This part holds a worm gear motor on the base of a rocking shaker, with its shaft level and pointing forward, 30 mm above the base.

Measure from the shaft's axis and the gearbox's front face. The face has a 16 mm boss, 2.5 mm high, and four M4 threads at 12 ± 29 mm to the right and 17 mm above and below the shaft. The gearbox runs 42 mm back, and its underside is 7 mm above the base. A crank 32 mm across turns 5 mm in front of the face.

The base offers four 4.5 mm holes, at 12 ± 27 mm to the right, 15 and 39 mm behind the face. With the motor in place, only the base's underside can be reached with a key.

The crank's link pushes and pulls with up to 130 N, vertically, 24.5 mm in front of the face. Dry, inside a housing. 3,000 a year.

The gearbox hides the base holes, so the screws must come from below into threads that stay put. That suggests a folded angle with its foot under the gearbox and pressed-in M4 nuts. The foot is 3 mm thick and the nuts stand 2 mm proud, which leaves 2 mm under the gearbox.

The upright is also 3 mm, in front of the gearbox, so the crank still clears it by 2 mm. Its 17 mm hole passes the boss with 0.5 mm to spare all round, and the four screws go through 4.5 mm holes.

The link pulls 39.5 mm ahead of the front nuts. Across the 74 mm foot, less two 5.4 mm holes, 130 x 39.5 gives about 54 MPa. S355MC steel has plenty in hand.

It is laser cut and folded once, with an inner radius of 3 mm, which this cold-forming grade takes and plain S355 may not. The upright is 55 mm high and the foot 52 mm long, which covers both rows of holes. Zinc plating protects it.

CAD program (CadQuery, mm):

```python
"""Motor bracket.

The origin lies on the base, 30 mm below the shaft's axis, at the upright's front, 3 mm ahead of the gearbox's face.
x runs to the right, y to the rear and z up.
"""

import cadquery as cq


def corners(x, y):
    return [(i * x, j * y) for j in (-1, 1) for i in (-1, 1)]


FOOT_H = 20
BASE_T = 3
FLOOR_Z = FOOT_H + BASE_T
CLINCH_HOLE = 5.4  # for M4 clinch nuts
MOTOR_Z = 53
MOTOR_BOSS = 16
GEARBOX_X = 12
MOTOR_HOLES = [(GEARBOX_X + x, y) for x, y in corners(29, 17)]
MOUNT_W, MOUNT_H, MOUNT_L, MOUNT_T, MOUNT_HOLES = 74, 55, 52, 3, [(GEARBOX_X + x, y) for y in (18, 42) for x in (-27, 27)]


def angle(plane, along_x, along_y, t):
    """The section of a sheet with one bend; its outer corner is the origin."""
    return (
        plane.moveTo(2 * t, 0)
        .lineTo(along_x, 0)
        .lineTo(along_x, t)
        .lineTo(2 * t, t)
        .tangentArcPoint((t, 2 * t), relative=False)
        .lineTo(t, along_y)
        .lineTo(0, along_y)
        .lineTo(0, 2 * t)
        .tangentArcPoint((2 * t, 0), relative=False)
        .close()
    )


mount = angle(cq.Workplane("YZ", origin=(GEARBOX_X, 0, 0)), MOUNT_L, MOUNT_H, MOUNT_T).extrude(MOUNT_W / 2, both=True)
clinch_holes = cq.Workplane("XY").pushPoints(MOUNT_HOLES).circle(CLINCH_HOLE / 2).extrude(MOUNT_T)
motor_holes = (
    cq.Workplane("XZ", origin=(0, 0, MOTOR_Z - FLOOR_Z))
    .circle(MOTOR_BOSS / 2 + 0.5)
    .pushPoints(MOTOR_HOLES)
    .circle(2.25)
    .extrude(-MOUNT_T)
)

result = mount.cut(clinch_holes).cut(motor_holes)
```
